Design the cover that closes an oil-filled gear case at a robot's elbow and carries one end of its two gear shafts. From the centre of the large output gear, y across and z up, the shafts lie at (189.5, 101.6) and (97.5, 109.8) mm. Each has a taper roller bearing with a 52 mm cup, 13 mm wide, set by a shim of about 0.5 mm; its cage needs 2 mm behind the cup. One bearing presses with up to 12 kN. The output gear's 95 mm neck comes through at the centre, 20 mm past the case rim, in a 95 × 120 × 12 seal. The rim follows arcs of 154 mm radius about the centre, 100 about (206, 30), and 91 and 103 about the shafts. A round 8 mm dowel stands at (266.5, 126.6), and an 8 mm diamond pin, which takes up the scatter in their distance, at (-141.8, -25.0). An outer cover sits flat on this one, its twelve M8 screws passing through to the rim. Under it, a cable guide disk is held by three M6 screws on a 138 mm circle round the neck, the first straight above the centre. The flat joint with the case is made up with anaerobic sealant. Oil warms by some 40 K. Annual quantity: 300.

Bearing position decides this part, so it is a stiff flat plate located by dowels. I make it 22 mm thick in A356 to save weight at the elbow, sand-cast to the rim's outline with the centre hole cast in.

Both bearing seats, the 120 mm seal bore and the dowel holes are cut from the joint face in one clamping. The seats are 51.96 mm across and 13.5 mm deep, for cup and shim. A 44 mm relief, 2 mm deeper, clears each cage and leaves 6.5 mm of wall.

At 12 kN a seat bears 12,000 / (52 × 13) = 18 MPa. Aluminium grows about 0.02 mm more than the steel cup over 40 K, so the 0.04 mm press fit stays tight.

Four M8 screws hold the cover by itself. Their heads sit in counterbores 9 mm deep, below the face on which the outer cover rests. Three M6 threads stand round the neck.

CAD program (FreeCAD, mm):

```python
"""Gear cover.

The X axis is the output gear's axis. The joint face lies at x = -275 and looks toward +X; the outside lies at x = -297.
Seen from the joint face's side, y runs to the right and z up.
"""

import math
import FreeCAD as App
import Part
from FreeCAD import Vector

X = Vector(1, 0, 0)
STOCK = 3  # machining stock on castings
PRESS = 0.04
DRAFT = 2  # degrees
PITCH = 1  # M6, ISO 261 coarse
CLEAR = 9  # M8, ISO 273 medium
SINK = 15  # M8, DIN 974 counterbore


def cos(degrees):
    return math.cos(math.radians(degrees))


def sin(degrees):
    return math.sin(math.radians(degrees))


def tan(degrees):
    return math.tan(math.radians(degrees))


def polar(radius, angle):
    return radius * cos(angle), radius * sin(angle)


def ring(d, count, first=0):
    """A bolt circle."""
    return [polar(d / 2, first + 360 * k / count) for k in range(count)]


def belt(circles, x, by):
    """The outline at x that wraps circles (y, z, radius), listed anticlockwise, moved inward by so much."""
    lines, arcs = [], []
    for (y0, z0, r0), (y1, z1, r1) in zip(circles, circles[1:] + circles[:1]):
        lines.append(math.degrees(math.atan2(z1 - z0, y1 - y0) - math.acos((r0 - r1) / math.hypot(y1 - y0, z1 - z0))))
    for (y, z, r), a, b in zip(circles, lines[-1:] + lines[:-1], lines):
        sweep = (b - a) % 360
        parts = math.ceil(sweep / 120)
        for k in range(parts):
            points = []
            for t in (0, 0.5, 1):
                dy, dz = polar(r - by, a + sweep * (k + t) / parts)
                points.append(Vector(x, y + dy, z + dz))
            arcs.append(points)
    edges = []
    for (start, middle, end), following in zip(arcs, arcs[1:] + arcs[:1]):
        edges.append(Part.Arc(start, middle, end).toShape())
        if (following[0] - end).Length > 1e-6:
            edges.append(Part.LineSegment(end, following[0]).toShape())
    return Part.Wire(edges)


def rods(d, x0, x1, points):
    """Cylinders along X from x0 up to x1, one at each point (y, z)."""
    return [Part.makeCylinder(d / 2, x1 - x0, Vector(x0, y, z), X) for y, z in points]


def leads(d, lead, x, points):
    """The chamfers at the mouths of bores that open toward +X at x."""
    return [Part.makeCone(d / 2, d / 2 + lead, lead, Vector(x - lead, y, z), X) for y, z in points]


def along(circles, by, places):
    """Points by so much inside the outline round circles; places: (which circle, angle)."""
    return [(circles[k][0] + (circles[k][2] - by) * cos(angle), circles[k][1] + (circles[k][2] - by) * sin(angle)) for k, angle in places]


BACKLASH = 0.15  # at the standard centres
PRESSURE_ANGLE = 20


def pitch_radius(gear):
    module, teeth = gear
    return module * teeth / 2


# module, teeth
PINION_4, WHEEL_4A = (1.5, 14), (1.5, 84)
PINION_4A, WHEEL_4B = (2.5, 14), (2.5, 60)
PINION_4B, TUBE_GEAR = (3, 14), (3, 84)


def centres(a, b):
    return pitch_radius(a) + pitch_radius(b)


def apex(p, q, from_p, from_q):
    """The point at those distances from p and q, on the left of the line from p to q."""
    span = math.hypot(q[0] - p[0], q[1] - p[1])
    angle = math.atan2(q[1] - p[1], q[0] - p[0]) + math.acos((from_p ** 2 + span ** 2 - from_q ** 2) / (2 * from_p * span))
    return p[0] + from_p * math.cos(angle), p[1] + from_p * math.sin(angle)


MOTOR_4, SHAFT_A_R = (206, 30), 215
SET_BACKLASH = 0.04
CLOSER = round((BACKLASH - SET_BACKLASH) / 2 / tan(PRESSURE_ANGLE), 2)
SHAFT_A = apex((0, 0), MOTOR_4, SHAFT_A_R, centres(PINION_4, WHEEL_4A))
SHAFT_B = apex((0, 0), SHAFT_A, centres(PINION_4B, TUBE_GEAR) - CLOSER, centres(PINION_4A, WHEEL_4B) - CLOSER)
CASE_CIRCLES = [(0, 0, 154), (*MOTOR_4, 100), (*SHAFT_A, 91), (*SHAFT_B, 103)]
CASE_RIM = -275
GEAR_COVER_X = -297
SHAFT_BEARING_D = 52  # 30205
SHAFT_CAGE = (44, 2)  # the room that its cage needs behind the cup: diameter, depth
SHAFT_SEAT = 13
SHAFT_SHIM = 0.5
NECK_SEAL_D = 120
GEAR_COVER_HOLES = along(CASE_CIRCLES, 10, [(0, 130), (0, 220), (1, -44), (3, 86)])
REAR_SCREWS = [*((0, a) for a in (115, 145, 175, 205, 235, 262)), (1, -62), (1, -26), (1, 8), (2, 38), (3, 68), (3, 104)]  # which circle, and the angle on it
REAR_COVER_HOLES = along(CASE_CIRCLES, 11, REAR_SCREWS)
CASE_DOWELS = along(CASE_CIRCLES, 10, [(0, 190), (2, 18)])
GUIDE_HOLES = ring(138, 3, 90)
GEAR_COVER_SINK = 9

# The casting's draft starts at its unmachined joint face
rims = [belt(CASE_CIRCLES, x, (CASE_RIM + STOCK - x) * tan(DRAFT)) for x in (CASE_RIM, GEAR_COVER_X)]
cover = Part.makeLoft(rims, True, True)

shafts = [SHAFT_A, SHAFT_B]
seat_d = SHAFT_BEARING_D - PRESS
seat_x = CASE_RIM - SHAFT_SEAT - SHAFT_SHIM

cuts = [
    # shaft bearings
    *rods(seat_d, seat_x, CASE_RIM, shafts),
    *leads(seat_d, 0.5, CASE_RIM, shafts),
    # bearings' cages
    *rods(SHAFT_CAGE[0], seat_x - SHAFT_CAGE[1], CASE_RIM, shafts),
    # seal
    *rods(NECK_SEAL_D, GEAR_COVER_X, CASE_RIM, [(0, 0)]),
    *leads(NECK_SEAL_D, 1, CASE_RIM, [(0, 0)]),
    # dowels
    *rods(8, CASE_RIM - 13, CASE_RIM, CASE_DOWELS),
    # screws
    *rods(CLEAR, GEAR_COVER_X, CASE_RIM, GEAR_COVER_HOLES),
    *rods(SINK, GEAR_COVER_X, GEAR_COVER_X + GEAR_COVER_SINK, GEAR_COVER_HOLES),
    # rear cover's screws
    *rods(CLEAR, GEAR_COVER_X, CASE_RIM, REAR_COVER_HOLES),
    # cable guide: M6 threads and the holes under them
    *rods(6, GEAR_COVER_X, GEAR_COVER_X + 14, GUIDE_HOLES),
    *rods(6 - PITCH, GEAR_COVER_X, GEAR_COVER_X + 14 + 3 * PITCH, GUIDE_HOLES),
]

result = cover.cut(cuts)
Part.show(result)
```
